This plate closes the motor room of a robot joint and carries what lies behind it. Heights run from the housing's seat, positive to the rear; angles from the wire side.

- **Housing:** 68 mm bore, 94 mm of room above the seat; four M3 screws at radius 42.5, at 75°, 165°, 255° and 345°.
- **Motor bearing:** 32 × 7 mm, from −2 to +5, with a 1 mm wave washer behind it. The shaft passes on.
- **Winding:** 43.6 to 64 mm in diameter, ending at −1.
- **Brake:** a pressed bush 8 mm across and 12 long at radius 28.5, 105°; two M2.5 screws 10 mm to either side. It takes 80 N sideways.
- **Boards:** three M2.5 studs at radius 29, at 40°, 140° and 270°.
- **Cap:** four M3 studs at radius 42, at 45° and every 90°.
- Four wires pass at 0°, radius 44; three motor leads at 245°, radius 30 to 36.

The bearing must run true to the housing, so its seat and the 67.96 mm spigot are turned together from 6061 bar. Holes and wire ways are then milled and drilled.

The plate is 9 mm thick. That holds the brake's bush over three quarters of its length and gives the studs full threads. The bearing's pocket is 8 mm deep, for bearing and wave washer, and leaves a 3 mm web with a 26 mm hole for the shaft.

Spigot and bearing boss reach 2 mm into the motor room. Between them, from 40 to 65.5 mm in diameter, the face is cut back to the seat's level, which leaves 1 mm of air over the winding. The boss keeps 4 mm of wall round the bearing.

An 11 mm notch in the edge passes the four wires. A 7 mm slot from radius 20.5 to 37.5 lets the motor's leads rise at a slant. It cuts through the spigot there, and the rest of the spigot still centres the plate.

The part in OpenSCAD (millimetres):

```openscad
// Large rear plate. The housing's seat, the brief's zero height, is at Z = 17 here; +Z is to the rear and +X is the wire side.

$fn = 192;
eps = 0.01;

CLEAR_M3 = 3.4;
BEARING_6804 = [20, 23.8, 32, 7];  // bore, inner ring, outside, width
SLIP = 0.04;  // off a spigot
LEAD = 0.3;  // lead-in chamfer
PLATE_THICK = 9;
PLATE_SPIGOT = 2;
SPIGOT_WALL = 1.25;
BEARING_WALL = 4;
BEARING_TOP = -4;
WAVE_GAP = 1;
STANDOFF_R = 29;
STANDOFF_ANGLES = [40, 140, 270];
BRAKE_R = 28.5;
BRAKE_ANGLE = 105;
GUIDE_D = 8;
SOLENOID_FEET = [[0, -10], [0, 10]];
LEAD_ANGLE = 245;
LEAD_SLOT = 7;
WIRE_NOTCH = 11;

barrel = 101.5;
post_r = 42;
post_angles = [45, 135, 225, 315];
stator = 70;
seat = 17;
plate_angles = [75, 165, 255, 345];

inside = floor(barrel) - 6;
plate = inside - 2;
spigot = stator - 2;
deck = seat + PLATE_THICK;
wire_r = inside / 2 - 3.5;

inner = BEARING_6804[1];
outside = BEARING_6804[2];
width = BEARING_6804[3];
mouth = deck + BEARING_TOP - width;
pocket_floor = deck + BEARING_TOP + WAVE_GAP;
nose = seat - PLATE_SPIGOT;

// Inside and outside of the rear plate's recess for the winding's ends, between the bearing's boss and the spigot.
hub = outside + 2 * BEARING_WALL;
rim = spigot - 2 * SPIGOT_WALL;

function polar(radius, angle) = radius * [cos(angle), sin(angle)];

// Half a section about Z.
module half_section() {
    spigot_r = (spigot - SLIP) / 2;
    plate_r = plate / 2;
    bore_r = (round(inner) + 2) / 2;
    bearing_r = outside / 2;
    polygon([
        [spigot_r - LEAD, nose], [spigot_r, nose + LEAD],
        [spigot_r, seat],
        [plate_r - LEAD, seat], [plate_r, seat + LEAD],
        [plate_r, deck - LEAD], [plate_r - LEAD, deck],
        [bore_r + LEAD, deck], [bore_r, deck - LEAD],
        [bore_r, pocket_floor],
        [bearing_r, pocket_floor],
        [bearing_r, mouth + LEAD], [bearing_r + LEAD, mouth],
        [hub / 2, mouth], [hub / 2, seat],
        [rim / 2, seat], [rim / 2, nose]
    ]);
}

module holes(points, d) {
    for (p = points)
        translate(p) circle(d = d);
}

// The rear plate's notch for the harness and its slot for the motor's leads.
module wire_ways() {
    translate([wire_r + 3.5, 0])
        offset(r = 3.2)
            square([12 - 2 * 3.2, WIRE_NOTCH - 2 * 3.2], center = true);
    hull()
        holes([for (r = [6.5, 16.5]) polar(stator / 4 + r, LEAD_ANGLE)], LEAD_SLOT);
}

// The rear plate's threads for standoffs and solenoid.
module deck_threads() {
    holes([for (a = STANDOFF_ANGLES) polar(STANDOFF_R, a)], 2.5);
    rotate(BRAKE_ANGLE)
        translate([BRAKE_R, 0])
            holes(SOLENOID_FEET, 2.5);
}

difference() {
    rotate_extrude() half_section();

    translate([0, 0, nose - eps])
        linear_extrude(deck - nose + 2 * eps) {
            wire_ways();
            holes([for (a = plate_angles) polar(plate / 2 - 4, a)], CLEAR_M3);
            holes([for (a = post_angles) polar(post_r, a)], 3);
            deck_threads();
            holes([polar(BRAKE_R, BRAKE_ANGLE)], GUIDE_D);
        }
}
```
